Please design the cover for the long ends of a field rover's electronics box. It keeps out showers and dust, and comes off for access.

Take the middle of the opening as datum. The floor's edge has ten M3 threads at 121 mm below it and the deck's edge ten at 121 mm above, at 25, 75, 125, 175 and 225 mm to each side. A corner post on each side has four more, 249 mm out, at 25 and 75 mm above and below. The deck's top is at +124.5 mm and the floor's underside at -123.5 mm; water must run off the deck without meeting a ledge. Slanted covers begin 259.5 mm to each side.

A 1 mm rubber gasket lies behind the cover and must be squeezed evenly to 0.8 mm. There is no other load than knocks and handling. We need eight a year.

The panel has to press a gasket all round and end flush with the deck. At eight a year a flat laser-cut blank is enough; a folded rim would stiffen it, but would stand in the way of the slanted covers.

It is 5052 sheet, 518 × 249 × 2 mm. The height puts its top edge level with the deck at +124.5 mm and its lower edge 1 mm below the floor, where water drips off. At 259 mm from the middle each end stops 0.5 mm short of the slanted cover.

There are 28 holes of 3.4 mm for the M3 screws. Along floor and deck they are 50 mm apart, so the 2 mm sheet has only short spans over which it could bow off the rubber. Their centres lie 3.5 mm from the long edges, which leaves 1.8 mm of metal outside each hole. That is enough for a clamped cover that carries no load. The sheet is anodised all over, since it has no threads or fits to mask.

CAD program (FreeCAD, mm):

```python
"""Front panel. x runs along it, y up, and z outward from the face on the gasket; the middle of the opening is at x = 0, y = 445.5."""

import FreeCAD as App
import Part
from FreeCAD import Vector

GASKET_FITTED = 0.8
CLEAR = {3: 3.4, 4: 4.5, 5: 5.5, 6: 6.6, 8: 9}
BODY_X, BODY_Y, FRONT_HALF, FLANK_HALF = 440, 220, 260, 75
BELLY_Z, DECK_Z, PLATE, DECK_T, PANEL_T = 322, 570, 5, 6, 2
FLOOR_Z, CEILING_Z = BELLY_Z + PLATE, DECK_Z - DECK_T
SCREW_STEP, SEAM_SCREW = 50, 10
BEVEL_WAY = Vector(BODY_X - FRONT_HALF, BODY_Y - FLANK_HALF, 0).normalize()  # along the front right corner panel
BEVEL_OUT = Vector(BEVEL_WAY.y, -BEVEL_WAY.x, 0)
SKIN = PANEL_T + GASKET_FITTED
BEVEL_ORIGIN = Vector(FRONT_HALF, -BODY_Y, 0) - BEVEL_OUT * SKIN
FRONT_CORNER = BEVEL_ORIGIN + BEVEL_WAY * ((SKIN - BODY_Y - BEVEL_ORIGIN.y) / BEVEL_WAY.y)  # corner of floor and deck
MID_Z, EDGE_Z = (CEILING_Z + FLOOR_Z) / 2, (FLOOR_Z - PLATE / 2, CEILING_Z + PLATE / 2)
BODY_H = 2 * (DECK_Z - MID_Z)  # panels and side walls end flush with the deck, so that water runs off it
SEAM_ROW = [MID_Z + k * SCREW_STEP for k in (-1.5, -0.5, 0.5, 1.5)]
PANEL_SCREWS = [(k * SCREW_STEP - 225, z) for k in range(10) for z in EDGE_Z]
PANEL_SCREWS += [(s * (FRONT_CORNER.x - SEAM_SCREW), z) for s in (1, -1) for z in SEAM_ROW]
PANEL_L = 2 * round(FRONT_CORNER.x)

sheet = Part.makeBox(PANEL_L, BODY_H, PANEL_T, Vector(-PANEL_L / 2, MID_Z - BODY_H / 2, 0))
holes = [Part.makeCylinder(CLEAR[3] / 2, PANEL_T + 2, Vector(x, y, -1)) for x, y in PANEL_SCREWS]

result = sheet.cut(holes)
Part.show(result)
```
